Behind the limit switch that stops the saw after a cut there has to be a packing piece, to bring the switch under its trip screw.

The datum is an upright machined pad on the bed's rear wall. The trip screw comes down with the bow, and its axis passes 20.5 mm from the pad. The switch's plunger has its axis 12.5 mm from the switch's back.

The switch is 31 mm wide. Its two M4 screws sit 20 mm apart on a level line and run on through your piece into the pad. Around the middle between them the pad is free for 25 mm to each side and 25 mm up and down.

Only the plunger's spring loads it. It lives among chips and coolant. Quantity: 400 a year.

The thickness follows from the two axes: 20.5 - 12.5 = 8 mm. That is a stock plate thickness, so a piece laser-cut from 8 mm S235 needs no facing, and the load asks for nothing stronger.

The outline is 40 x 30 mm with 3 mm corners. At 40 mm it backs the 31 mm switch over its full width, with 4.5 mm to spare on each side, and it stays inside the free part of the pad. The height of 30 mm lies evenly about the screws, where the clamping force acts.

Two 4.5 mm holes, 20 mm apart, pass the switch's own screws, so the spacer needs no fastening of its own. The holes are little more than half as wide as the plate is thick, and are therefore drilled after the laser has cut the outline. Paint protects it from the coolant.

The part in build123d (millimetres):

```python
"""Switch spacer. The origin lies midway between the screws, on the face that takes the switch; y points up, and the bed's pad is at z = -8."""

from build123d import *

X, Y, Z = Vector(1, 0, 0), Vector(0, 1, 0), Vector(0, 0, 1)
ADD = Mode.ADD
CUT = Mode.SUBTRACT
LOW = (Align.CENTER, Align.CENTER, Align.MIN)
BED_Y, BED_Z = 288, 675
BED_PAD = 103  # machined pads on the rear wall
LIMIT_AT, LIMIT_SPACER = (862, -42), 8
CLEAR = {3: 3.4, 4: 4.5, 5: 5.5, 6: 6.6, 8: 9, 10: 11, 12: 13.5}


def at(point, way=Z, x_dir=None):
    """A place whose z axis points along way."""
    return Plane(origin=point, z_dir=way, x_dir=x_dir).location


def point(frame, x=0, y=0, z=0):
    return (frame * Pos(x, y, z)).position


def way(frame, direction=Z):
    return point(frame, *direction) - frame.position


BED = Pos(0, BED_Y, BED_Z)
LIMIT = BED * at((LIMIT_AT[0], BED_PAD + LIMIT_SPACER, LIMIT_AT[1]), Y, -X)
LIMIT_SCREWS = [LIMIT * Pos(x, 0, 30) for x in (-10, 10)]


def bosses(frame, places, d, span, mode=ADD):
    """A cylinder at each of places, on a piece that is drawn in frame."""
    with Locations(*[frame.inverse() * place * Pos(0, 0, min(span)) for place in places]):
        Cylinder(d / 2, abs(span[1] - span[0]), align=LOW, mode=mode)


def drill(frame, places, d, depth, start=0):
    """A hole from start to depth under each of places."""
    bosses(frame, places, d, (-depth, -start), CUT)


def outline(corners):
    """A sketch through corners (u, v) or (u, v, radius)."""
    area = sum(a[0] * b[1] - a[1] * b[0] for a, b in zip(corners, [*corners[1:], corners[0]]))
    with BuildSketch() as sketch:
        Polygon(*[c[:2] for c in corners[::1 if area > 0 else -1]], align=None)
        for c in corners:
            if len(c) > 2:
                fillet(sketch.vertices().sort_by_distance((*c[:2], 0))[0], c[2])
    return sketch.sketch


def prism(axis, span, shape, mode=ADD, place=Location()):
    """Corners or a sketch extruded along "x" (drawn in y, z), "y" (in x, z) or "z" (in x, y)."""
    plane = {"x": Plane.YZ.offset(min(span)), "y": Plane.XZ.offset(-max(span)), "z": Plane.XY.offset(min(span))}[axis]
    sketch = outline(shape) if isinstance(shape, list) else shape
    extrude(place * plane.location * sketch, abs(span[1] - span[0]), dir=way(place, plane.z_dir), mode=mode)


def rounded(w, h, r):
    return [(a * w / 2, b * h / 2, r) for a, b in ((-1, -1), (1, -1), (1, 1), (-1, 1))]


with BuildPart() as spacer:
    prism("z", (-LIMIT_SPACER, 0), rounded(40, 30, 3))
    drill(LIMIT, LIMIT_SCREWS, CLEAR[4], 40)

result = spacer.part
```
